We need a sliding seal for a small double-acting air piston. Four go into each actuator, 20,000 a year, one at each end of two pistons.

All diameters share the piston's axis. The bore is 25 mm, smooth and anodised. The seal sits on an 18 mm diameter between two walls 4 mm apart, and the piston beside it is 24.4 mm. The pressure always comes from the piston's outer end; the inner side is open to the air.

Working pressure is up to 10 bar, with short peaks of 24 bar as the piston is braked. Speed reaches 94 mm/s. Friction costs us torque, so keep it low. The bore is greased once, with lithium grease, at 0 to 60 °C. At assembly the seal enters through a mouth that narrows from 26.5 mm at 20 degrees a side. The first seal of each piston then crosses the window where the pinion meets the piston's rack. There the bore is widened to 26 mm over a length of 23 mm, and narrows again at 14 degrees a side. In service no seal reaches the window.

Pressure comes from one side only, so a lip seal fits: the air itself presses the lips outward, and friction stays low when pressure is low. An O-ring would rub with its full squeeze all the time. Nitrile suits greased air service at these temperatures and is moulded to shape.

The section is a U, 3.3 mm high in the 4 mm groove, so the groove never crushes the lips. Free, the lips measure 17.4 mm inside and 25.6 mm outside. They press on seat and bore by 0.3 mm each before any air arrives. The 26.5 mm mouth gathers the outer lip without catching it. The 26 mm widening lets the lip pass the pinion's window, and the ramp closes it again.

The solid heel is 1.5 mm thick and backs the lips at 24 bar. It fits the 18 mm seat. Its foot is 24.6 mm outside, 0.2 mm clear of the bore all round, and from there the flank slopes out to meet the bore 1.3 mm up. So at low pressure hardly more than the lip slides.

CAD program (build123d, mm):

```python
"""Piston seal."""

from build123d import *

BORE_D = 25  # H9
SEAL_ROOT_D = 18
CUP_H, CUP_HEEL, CUP_LIP, CUP_FLARE, CUP_ROOT_W = 3.3, 1.5, 0.9, 0.3, 0.8
HEEL_PLAY = 0.2  # between a seal's heel and the face that slides past it


def half_section(*points):
    """The outline (radius, z) of a round piece."""
    with BuildSketch(Plane.XZ) as outline:
        Polygon(*points, align=None)
    return outline.sketch


def u_cup(inner_d, outer_d, inner_play, outer_play, outer_flare=CUP_FLARE):
    """A lip seal between two diameters, its heel on z = 0 and its lips toward the pressure."""
    inner, outer, middle = inner_d / 2 - CUP_FLARE, outer_d / 2 + outer_flare, (inner_d + outer_d) / 4
    return half_section(
        (inner_d / 2 + inner_play, 0), (outer_d / 2 - outer_play, 0), (outer, CUP_H), (outer - CUP_LIP, CUP_H),
        (middle + CUP_ROOT_W / 2, CUP_HEEL), (middle - CUP_ROOT_W / 2, CUP_HEEL), (inner + CUP_LIP, CUP_H), (inner, CUP_H))


with BuildPart() as seal:
    revolve(u_cup(SEAL_ROOT_D, BORE_D, 0, HEEL_PLAY), Axis.Z)

result = seal.part
```
